- This is the body of an air cylinder over a milling spindle. Its piston pushes down on the drawbar to free the tool.
- Datum: spindle axis, and the plane on top of four posts (z = 0, up).
- Posts: M12 threads at x and y = ±114.
- Piston: 249.8 mm across and 30 mm thick, its top at z = 80 when at rest; stroke 12.5 mm down. Its 40 mm rod runs in a bush 44 mm outside and 12 mm long.
- Return spring: 72 mm outside, standing round the rod from z = 14.
- Lid: 300 mm across and 20 mm thick, on z = 80, with eight M8 x 40 screws on a 282 mm circle.
- A gearbox wall stands 160 mm behind the axis.
- A switch bracket, 4 mm thick, hangs underneath by two M6 x 16 screws at x = -120, y = ±30.
- Air: 6 bar, at most 6.9.
- Quantity: 40 a year.

Air above the piston lifts the lid and body off the posts. At 6.9 bar that is 0.69 x 49,090 = 33.9 kN, or 8.5 kN for each M12 screw.

The posts lie on a radius of 161 mm, just outside the 300 mm barrel, so a 346 mm flange reaches them and the screw heads clear the barrel by 2 mm. The flange is 20 mm thick. Over a 60 mm strip and the 11 mm lever to the barrel it sees about 23 N/mm². A flat 152 mm behind the axis clears the gearbox by 8 mm.

The 25 mm wall is there for the lid's M8 threads; pressure alone stresses it by under 4 N/mm². The floor at z = 37.5 stops the piston after 12.5 mm. Three 9 mm holes through it let the air below escape. An 80 mm recess houses the spring, and the bush is pressed in below.

It is turned from a slice of 6061-T6 bar. Hard anodising gives the piston's seal a surface to run on.

The model, in CadQuery:

```python
"""Release cylinder."""

import math
import cadquery as cq

TIGHT = 0.02  # interference of a bearing seat
CLEARANCE = {12: 13.5}
PITCH = {6: 1, 8: 1.25}
SWITCH_BRACKET_T = 4
RELEASE_H = 80
RELEASE_BORE = 250
RELEASE_STROKE = 12.5
RELEASE_POSTS = 114
RELEASE_D = 300
RELEASE_FLANGE = 346
RELEASE_PLATE = 20
RELEASE_GUIDE = 14
PISTON_T = 30
PISTON_ROD = 40


def tan(angle):
    return math.tan(math.radians(angle))


def turned(profile):
    """Revolves (radius, z) about Z."""
    return cq.Workplane("XZ").polyline(profile).close().revolve(360, (0, 0, 0), (0, 1, 0))


def core_size(d, pitch):
    """The stock drill for a thread."""
    return round(d - pitch, 1)


def tapped_holes(spots, d, length):
    """Holes into the part from each spot, tapped two pitches past the screws' tips."""
    pitch = PITCH[d]
    core = core_size(d, pitch) / 2
    depth = length + 2 * pitch
    end = depth + 2 * pitch
    drill = turned([(0, 0), (d / 2, 0), (d / 2, -depth), (core, -depth), (core, -end), (0, -end - core * tan(20))]).val()
    return spots.eachpoint(lambda loc: drill.moved(loc))


floor = RELEASE_H - PISTON_T - RELEASE_STROKE
flange_r, body_r = RELEASE_FLANGE / 2, RELEASE_D / 2
cylinder = turned([
    (0, 0),
    (flange_r - 1, 0),
    (flange_r, 1),
    (flange_r, RELEASE_PLATE - 1),
    (flange_r - 1, RELEASE_PLATE),
    (body_r, RELEASE_PLATE),
    (body_r, RELEASE_H - 1),
    (body_r - 1, RELEASE_H),
    (0, RELEASE_H),
])

# clears the gear case
cylinder = cylinder.cut(
    cq.Workplane("XY", origin=(0, body_r + 2, 0))
    .box(RELEASE_D, body_r - 2, RELEASE_PLATE, centered=(True, False, False))
)

# A stepped bore along Z with a lead-in at each mouth.
lead = 1.5
guide_r, bore_r = (PISTON_ROD + 4 - TIGHT) / 2, RELEASE_BORE / 2
cylinder = cylinder.cut(turned([
    (0, 0),
    (guide_r + lead, 0),
    (guide_r, lead),
    (guide_r, RELEASE_GUIDE - lead),
    (guide_r + lead, RELEASE_GUIDE),
    (40, RELEASE_GUIDE),
    (40, floor - lead),
    (40 + lead, floor),
    (bore_r, floor),
    (bore_r, RELEASE_H - lead),
    (bore_r + lead, RELEASE_H),
    (0, RELEASE_H),
]))

vents = cq.Workplane("XY").polarArray(190 / 2, 0, 360, 3).circle(9 / 2).extrude(floor)
post_holes = (
    cq.Workplane("XY")
    .rarray(2 * RELEASE_POSTS, 2 * RELEASE_POSTS, 2, 2)
    .circle(CLEARANCE[12] / 2)
    .extrude(RELEASE_PLATE)
)
cylinder = cylinder.cut(vents).cut(post_holes)

lid_spots = cq.Workplane("XY", origin=(0, 0, RELEASE_H)).polarArray((RELEASE_D - 18) / 2, 22.5, 360, 8)
cylinder = cylinder.cut(tapped_holes(lid_spots, 8, 40 - RELEASE_PLATE))

underside = cq.Plane(origin=(0, 0, 0), xDir=(1, 0, 0), normal=(0, 0, -1))
bracket_spots = cq.Workplane(underside).pushPoints([(-120, -30), (-120, 30)])
cylinder = cylinder.cut(tapped_holes(bracket_spots, 6, 16 - SWITCH_BRACKET_T))

result = cylinder
```
